- Motor shaft of a robot arm's joint. It drives a strain wave gear in front and carries a brake disc behind.
- Datum: front face of the front bearing; distances run to the rear.
- Two ball bearings, 25 × 37 × 7 mm, at 0 to 7 and 36.5 to 43.5 mm. The rear one is pushed forward by a 20 N spring.
- Magnet ring, bore 30 mm, at 11 to 32 mm; it comes on from the rear.
- Wave generator: bore 22 mm with a flat 10 mm from the axis, from -12 to -3 mm.
- Brake disc: the same bore and flat, from 45.5 to 52 mm. Nothing may reach past 53 mm.
- A cable tube, 16 mm across, passes through the middle and turns at another speed.
- Peak torque 1.7 N m, brake 1.2 N m, about 5,000 rpm.
- Four a year.

Room for the cable tube comes first: a 17 mm bore leaves it 0.5 mm all round. Torque hardly matters. At 1.7 N m the thinnest section, at the flats, sees about 2 MPa, so 7075 aluminium does, and it keeps the spinning mass low.

Everything is round but for two flats, so the shaft is turned from both ends. Its diameters step up toward the magnet seat. The ring passes the rear journal and a 27.5 mm collar, then stops at a 34 mm shoulder. Its seat is 29.94 mm, which leaves a thin gap for adhesive.

The bearings press on journals of 25.01 mm against the two collars. The spring's 20 N thus runs from the rear bearing through the shaft to the front one.

Both ends are 21.96 mm with a flat, and the flats are milled in one set-up. At the flat 1.5 mm of wall remains. The shaft ends at 52 mm, 1 mm short of the limit.

CAD program (CadQuery, mm):

```python
"""Large rotor shaft. The front face of the front bearing lies at z = -40, and the rear is toward -z."""

import cadquery as cq

FIT = 0.04  # comes off a spigot
GRIP = 0.01  # goes onto the journal for a ball bearing, k6
BOND = 0.06  # play of a bonded seat
EDGE = 0.3  # edge of a bearing or a small part, and the break of a panel's cut edges
BALL_BEARINGS = {"6805": (25, 37, 7)}
WAVE_T = 0.5  # room of the wave spring behind a rotor's rear bearing
BOSS_PILOT = 1
BUSH_FLANGE = 2

sensor_at, gear_l, spline_t = 5, 34, 10
stator_l, rotor_bore, rotor_l = 26, 30, 21
stub_d, stub_flat, shaft_bore = 22, 10, 17
journal_d, ball_d, ball_w = BALL_BEARINGS["6805"]

# The sizes that end in _at are depths behind the housing's front face.
boss_at = sensor_at - BOSS_PILOT
web_at = boss_at + gear_l
spline_at = web_at - spline_t
ball_at = web_at + 2
stator_at = ball_at + ball_w + 2
rotor_at = stator_at + 2
shield_at = stator_at + stator_l + 2
tail_at = shield_at + ball_w + 1
end_at = tail_at + 10
tube_at = end_at - BUSH_FLANGE


def rotor_shaft():
    """Hollow, with a flat at each end: for the wave generator and for the brake disc."""
    collar, stop, seat = journal_d + 2.5, rotor_bore + 4, rotor_bore - BOND
    nose, cam_back, ball_back, rotor_back = spline_at + 0.2, web_at - 1, ball_at + ball_w, rotor_at + rotor_l
    stub, journal = stub_d - FIT, journal_d + GRIP

    # (diameter, z) along the turned shape
    profile = [
        (shaft_bore, -nose),
        (stub - 2 * EDGE, -nose), (stub, -nose - EDGE),
        (stub, -cam_back),
        (journal - 2 * EDGE, -cam_back), (journal, -cam_back - EDGE),
        (journal, -ball_back), (collar, -ball_back),
        (collar, 1.5 - rotor_at), (stop, 1.5 - rotor_at),
        (stop, -rotor_at), (seat, -rotor_at),
        (seat, -rotor_back), (collar, -rotor_back),
        (collar, WAVE_T - shield_at), (journal, WAVE_T - shield_at),
        (journal, EDGE - tail_at), (journal - 2 * EDGE, -tail_at),
        (stub, -tail_at),
        (stub, 1 - tube_at + EDGE), (stub - 2 * EDGE, 1 - tube_at),
        (shaft_bore, 1 - tube_at),
    ]
    shaft = (
        cq.Workplane("XZ")
        .polyline([(d / 2, z) for d, z in profile])
        .close()
        .revolve(360, (0, 0, 0), (0, 1, 0))
    )

    flat = stub_flat - FIT
    for front, back in (nose, cam_back), (tail_at, end_at):
        shaft = shaft.cut(
            cq.Workplane("XY", origin=(flat, 0, -back))
            .box(stub_d - flat, stub_d, back - front, centered=(False, True, False))
        )
    return shaft


result = rotor_shaft()
```
